Please design the bar that feeds the middle phase of a 200 A panel to five rows of plug-on breakers. Keep it to 3.5 A/mm² or less.

With x from the centre line, z from the cabinet's floor and heights from its back wall: the bar lies on insulation at height 2, under a plastic deck whose ribs hold it down at 4.5. It has room between x ±36 up to z 532.5, and between x ±16.5 above that. Blades 23 x 2.5 mm rise through slots in the deck at z 177.6 and every 76.2 mm above, with tips at height 43. The lower four need a notch 4 wide and 8 deep for twin breakers. A 5 mm plastic post stands 8.2 mm below each blade and must pass the bar.

The supply strap, 19 mm wide, is screwed on with an M6 at z 558, on a face at height 11.5. The bar gets there through a deck window 31.6 mm wide, from z 534.5 to 567.5.

Damp air reaches it. 6,000 a year.

Five blades and a supply end in one piece of copper leave no joint within the bar to heat up. A progressive die makes it from 2.5 mm strip, the thickness that the breakers want for their blades, and tin keeps the contact faces clean.

Each blade is cut free from the middle of the bar and bent up, so it needs no joint. The window it leaves is 27 mm wide, and the plastic post passes through it. The bar is 56 mm wide, so (56 - 27) x 2.5 = 72.5 mm² remains beside a window, and 200 A makes 2.8 A/mm². The lowest window is open at the bar's end, at z 168.

At the top the bar narrows to 31 mm to enter the deck's window: 77.5 mm², or 2.6 A/mm². There it is joggled forward by 7 mm, which brings its face to height 11.5 for the strap. An 8.75 mm hole takes a pressed-in M6 nut. The lower four blades have the notch; the top one stays whole.

The model, in FreeCAD:

```python
"""Bus B, the middle phase's bar. Its stabs are lanced from its middle, and its head is joggled forward to meet the supply strap.
Here y is the brief's z, and z is the brief's height less 2: the bar's back lies on z = 0."""

import math
import FreeCAD as App
import Part
from FreeCAD import Vector

SPACE = 25.4
MODULE, MODULES = 3 * SPACE, 5
MODULE_ZS = [177.6 + k * MODULE for k in range(MODULES)]
HEAD_Z = MODULE_ZS[-1] + MODULE / 2
DECK_H = 9
INSULATOR_T = 2
BUS_T = 2.5
BUS_R = 2.5
BUS_B_END = 168
BUS_TOP = 567
CLINCH_HOLE = 8.75
REAR_BUS_X, REAR_NECK_X, REAR_NECK_Y, REAR_SHOULDER, REAR_KNEE = 28, 15.5, 10, 6, 5
STAB_W, STAB_H, STAB_TIP, STAB_NOTCH, STAB_NOTCH_L, STAB_RELIEF, TWIN_MODULES = 23, 43, 10, 4, 8, 2, 4
STRAP_SCREW_Z = 558


def outline(corners):
    """A flat face through (point, corner radius)."""
    stops = []
    for i, (point, radius) in enumerate(corners):
        if not radius:
            stops.append((point, None, point))
            continue
        a = (corners[i - 1][0] - point).normalize()
        b = (corners[(i + 1) % len(corners)][0] - point).normalize()
        half_angle = a.getAngle(b) / 2
        reach = radius / math.tan(half_angle)
        middle = point + (a + b).normalize() * (radius / math.sin(half_angle) - radius)
        stops.append((point + a * reach, middle, point + b * reach))
    edges = []
    for (start, middle, end), following in zip(stops, stops[1:] + stops[:1]):
        if middle is not None:
            edges.append(Part.Arc(start, middle, end).toShape())
        edges.append(Part.LineSegment(end, following[0]).toShape())
    return Part.Face(Part.Wire(edges))


def both_sides(half):
    """The corners of an outline that is symmetric about x = 0, from those of its right half."""
    return [*half, *((-p[0], *p[1:]) for p in reversed(half))]


def folded(path, t, r):
    """The section of a strip of thickness t along a middle line, with inside radius r at every bend."""
    path = [Vector(*p) for p in path]
    ways = [(b - a).normalize() for a, b in zip(path, path[1:])]
    left, right = [], []
    for point, a, b in zip(path, ways[:1] + ways, ways + ways[-1:]):
        mitre = Vector(0, 0, 1).cross(a + b) * (t / 2 / (1 + a.dot(b)))
        turn = a.cross(b).z
        radii = (0, 0) if abs(turn) < 1e-9 else (r, r + t) if turn > 0 else (r + t, r)
        left.append((point.x + mitre.x, point.y + mitre.y, radii[0]))
        right.append((point.x - mitre.x, point.y - mitre.y, radii[1]))
    return left + right[::-1]


def along_x(points, x0, x1):
    """Extrudes an outline of (y, z, corner radius)."""
    return outline([(Vector(x0, y, z), r) for y, z, r in points]).extrude(Vector(x1 - x0, 0, 0))


def along_y(points, y0, y1):
    """Extrudes an outline of (x, z, corner radius)."""
    return outline([(Vector(x, y0, z), r) for x, z, r in points]).extrude(Vector(0, y1 - y0, 0))


def along_z(points, z0, z1):
    """Extrudes an outline of (x, y, corner radius)."""
    return outline([(Vector(x, y, z0), r) for x, y, r in points]).extrude(Vector(0, 0, z1 - z0))


def stab(y, height, notched):
    """A blade for plug-on breakers at y, bent up from the metal above it. Twin breakers need the notch."""
    half = STAB_W / 2
    foot = along_x(folded([(y + BUS_T + BUS_R + 1, BUS_T / 2), (y, BUS_T / 2), (y, height - STAB_TIP)], BUS_T, BUS_R), -half, half)
    notch = [(STAB_NOTCH / 2, height, 1), (STAB_NOTCH / 2, height - STAB_NOTCH_L, 1.5)] if notched else []
    tip = along_y(both_sides([(half, height - STAB_TIP, 0), (half, height, 3), *notch]), y - BUS_T / 2, y + BUS_T / 2)
    return foot.fuse(tip).removeSplitter()


rise, neck, height = DECK_H - INSULATOR_T, HEAD_Z + REAR_NECK_Y, STAB_H - INSULATOR_T
knee, half = neck + REAR_KNEE, BUS_T / 2

bus = along_z(both_sides([(REAR_BUS_X, BUS_B_END, 2), (REAR_BUS_X, neck - REAR_SHOULDER, 2), (REAR_NECK_X, neck, 0)]), 0, BUS_T)
head = along_x(folded([(neck, half), (knee, half), (knee + rise, rise + half), (BUS_TOP, rise + half)], BUS_T, BUS_R), -REAR_NECK_X, REAR_NECK_X)
bus = bus.fuse(head).removeSplitter()

for k, y in enumerate(MODULE_ZS):
    window = Part.makeBox(STAB_W + 2 * STAB_RELIEF, height + BUS_T + BUS_R, BUS_T,
                          Vector(-STAB_W / 2 - STAB_RELIEF, y - height + 1, 0))
    bus = bus.cut(window).fuse(stab(y, height, k < TWIN_MODULES)).removeSplitter()

bus = bus.cut(Part.makeCylinder(CLINCH_HOLE / 2, BUS_T, Vector(0, STRAP_SCREW_Z, rise)))

result = bus
Part.show(result)
```
